About 4.5 kg of drives and controls ride at the front of a carrier on this tray, 200 a year. Positions are in mm from the vehicle's centre, x across, front negative in y. It rests on four 100 mm spacers with M6 threads at (±257, −240) and (±112, −414). Five cases take M4 screws at x = −232, −192, −152, −112 and 118, y = −323 ± 70; a terminal rail takes M4 at (200, −325 ± 75); a circuit board's standoffs take M3 at (±65, −247 ± 33). The axle's hump rises through the tray's level within x = ±84 and y = −410 to −290, and the tray is lowered over it. Motors stand behind y = −215 at the sides, and a gearbox with its mounting plate behind y = −198 in the middle.

The axle's hump stands in the middle of the space, so the tray becomes a U round it, open to the front. The notch is 184 mm wide and ends at y = −288: 8 mm free at each side and 2 mm behind, enough to lower the tray with everything mounted on it.

I cut it by laser from 4.76 mm aluminium sheet. It weighs about 1.1 kg, a third of the same plate in steel. The thickness gives nearly seven turns of M4 thread, so the cases screw straight into it without nuts below, where no hand reaches once the tray is in.

The rear edge lies at y = −222, 7 mm short of the motors. The circuit board needs more depth than that, so a tongue 156 mm wide runs on to −207, under its rear standoffs, and stays 9 mm clear of the gearbox's plate.

All corners are rounded to 6 mm, which spares the cables that pass them.

The part in OpenSCAD (millimetres):

```openscad
// Electronics tray.

$fn = 96;

T_TRAY = 4.76;
CLEARANCE_M6 = 6.6;  // ISO 273 medium
TRAY_X = 266;
TRAY_YS = [-424, -222];
TRAY_NOTCH = [92, -288];  // the front axle stands in the notch
TRAY_TONGUE = [78, -207];
TRAY_SPACERS = [[257, -240], [112, -414]];
TRAY_Y = (TRAY_YS[0] + TRAY_YS[1]) / 2;
DRIVER_XS = [-232, -192, -152, -112];
COMPUTER_X = 118;
CASE_SCREWS = 140;
IO_Y = -247;
IO_SCREWS = [66, 130];
DIN_X = 200;
DIN_Y = -325;
DIN_SCREWS = 150;
SIDES = [1, -1];
CORNER_R = 6;
eps = 0.01;

function corners_of(width, height, at = [0, 0]) =
    [for (i = SIDES, k = SIDES) [at[0] + i * width / 2, at[1] + k * height / 2]];

TRAY_HOLES = [for (side = SIDES, p = TRAY_SPACERS) [side * p[0], p[1]]];
CASE_HOLES = [for (x = concat(DRIVER_XS, [COMPUTER_X]), way = SIDES) [x, TRAY_Y + way * CASE_SCREWS / 2]];
DIN_HOLES = [for (way = SIDES) [DIN_X, DIN_Y + way * DIN_SCREWS / 2]];
IO_HOLES = corners_of(IO_SCREWS[1], IO_SCREWS[0], [0, IO_Y]);

nose = TRAY_YS[0];
tail = TRAY_YS[1];
side = [
    TRAY_NOTCH,
    [TRAY_NOTCH[0], nose],
    [TRAY_X, nose],
    [TRAY_X, tail],
    [TRAY_TONGUE[0], tail],
    TRAY_TONGUE
];

module outline() {
    // inner corners, then outer corners
    offset(r = -CORNER_R) offset(delta = CORNER_R)
        offset(r = CORNER_R) offset(delta = -CORNER_R)
            polygon(concat(side, [for (i = [len(side) - 1 : -1 : 0]) [-side[i][0], side[i][1]]]));
}

module holes(d, points) {
    for (p = points)
        translate([p[0], p[1], -eps])
            cylinder(d = d, h = T_TRAY + 2 * eps);
}

module tray() {
    difference() {
        linear_extrude(height = T_TRAY) outline();
        holes(CLEARANCE_M6, TRAY_HOLES);
        holes(4, concat(CASE_HOLES, DIN_HOLES));
        holes(3, IO_HOLES);
    }
}

tray();
```
